The left end of a tow tractor's steel bumper is still open and needs a closing piece that takes knocks from pillars. Distances are outwards from the centreline, back from the doors' front face, and up from the floor.

The bumper's front sheet stands 20 mm ahead of the doors. Low down, between 135 and 164 mm up, it ends 373 mm out. Above that it folds back into a slanting facet. The facet's outer edge, 430 mm out, runs from 7 mm back at a height of 169 mm to 67 mm back at 255 mm. A top plate, with its upper face at 250 mm, has its outer edge 430 mm out and ends 149 mm back. Nothing may stand more than 440 mm out. No impact load is rated. The tractor works indoors, and 150 left ends are needed a year.

One laser-cut blank of 4.76 mm S235 with a single bend closes the end, with no separate corner piece to fit.

The lower 26 mm form a band. It starts 2 mm from the front sheet's edge, which leaves room for the weld, sweeps back at 25°, then bends 65° round an inside radius of 5 mm to run along the side. Above the band there is only a flat side panel, 435 mm out at its face. Its front edge first rises 8 mm behind the corner, clear of the bend, and then slants back to follow the facet within about 3 mm.

The panel covers the edge of the top plate and runs on to 158 mm back, past that plate's end. The seams can be reached with a welding torch from outside. A slit of about 6 mm stays open between the band and the facet. Powder coat covers the finished frame.

CAD program (build123d, mm):

```python
"""Bumper end left."""

import functools
import math
from build123d import *

T5 = 4.76
BUMPER_HALF, BUMPER_Y, BUMPER_LOW, BUMPER_TOP = 435, -20, 135, 250
FACET_TOP_X, FACET_LOW_X, FACET_LOW, FACET_SWEEP = 245, 373, 161, 25
UP = (0, 0, 1)
REAR = (0, 1, 0)
RIGHT = (1, 0, 0)


def tan(degrees):
    return math.tan(math.radians(degrees))


def path(points, closed=False):
    """Lines through (u, v) corners; a third value rounds that corner."""
    stations = []
    for k, point in enumerate(points):
        corner = Vector(*point[:2])
        if len(point) < 3 or not point[2]:
            stations.append([corner])
            continue
        back, on = ((Vector(*points[i % len(points)][:2]) - corner).normalized() for i in (k - 1, k + 1))
        half = math.acos(back.dot(on)) / 2
        reach = point[2] / math.tan(half)
        stations.append([corner + back * reach, corner + (back + on).normalized() * point[2] * (1 / math.sin(half) - 1), corner + on * reach])
    edges = []
    for k, station in enumerate(stations):
        if len(station) == 3:
            edges.append(Edge.make_three_point_arc(*station))
        if closed or k + 1 < len(stations):
            edges.append(Edge.make_line(station[-1], stations[(k + 1) % len(stations)][0]))
    return Wire(edges)


def outline(points):
    return Face(path(points, closed=True))


def folded(points, t):
    """Section of bent sheet that lies to the left of the points; a third value is the bend's inside radius."""
    ways = [(Vector(*b[:2]) - Vector(*a[:2])).normalized() for a, b in zip(points, points[1:])]
    near, far = [], []
    for point, a, b in zip(points, [ways[0], *ways], [*ways, ways[-1]]):
        shift = Vector(-a.Y - b.Y, a.X + b.X) * (t / (1 + a.dot(b)))
        radii = (0, 0) if len(point) < 3 else (point[2] + t, point[2]) if a.cross(b).Z > 0 else (point[2], point[2] + t)
        near.append((*point[:2], radii[0]))
        far.append((point[0] + shift.X, point[1] + shift.Y, radii[1]))
    return outline(near + far[::-1])


def prism(axis, section, start, end, mode=Mode.ADD):
    """Extrudes a section along an axis: (y, z) along "x", (x, z) along "y", (x, y) along "z"."""
    plane, way = {"x": (Plane.YZ, RIGHT), "y": (Plane.XZ, REAR), "z": (Plane.XY, UP)}[axis]
    face = outline(section) if isinstance(section, list) else section
    extrude(Pos(Vector(way) * start) * plane.location * face, amount=end - start, dir=way, mode=mode)


def facet_y(x, start):
    return BUMPER_Y + (x - start) * tan(FACET_SWEEP)


@functools.cache
def make_bumper_end_right():
    start, end = FACET_LOW_X + 2.2, 158
    with BuildPart() as corner:
        prism("z", folded([(start, BUMPER_Y), (BUMPER_HALF, facet_y(BUMPER_HALF, start), 5), (BUMPER_HALF, end)], T5), BUMPER_LOW, FACET_LOW)
        prism("x", [(facet_y(BUMPER_HALF, start) + 8, FACET_LOW), (end, FACET_LOW), (end, BUMPER_TOP), (facet_y(BUMPER_HALF, FACET_TOP_X) - 5, BUMPER_TOP), (facet_y(BUMPER_HALF, start) + 8, FACET_LOW + 16)], BUMPER_HALF - T5, BUMPER_HALF)
    return corner.part


part = make_bumper_end_right()

with BuildPart() as other:
    add(part)
    mirror(about=Plane.YZ, mode=Mode.REPLACE)

result = other.part
```
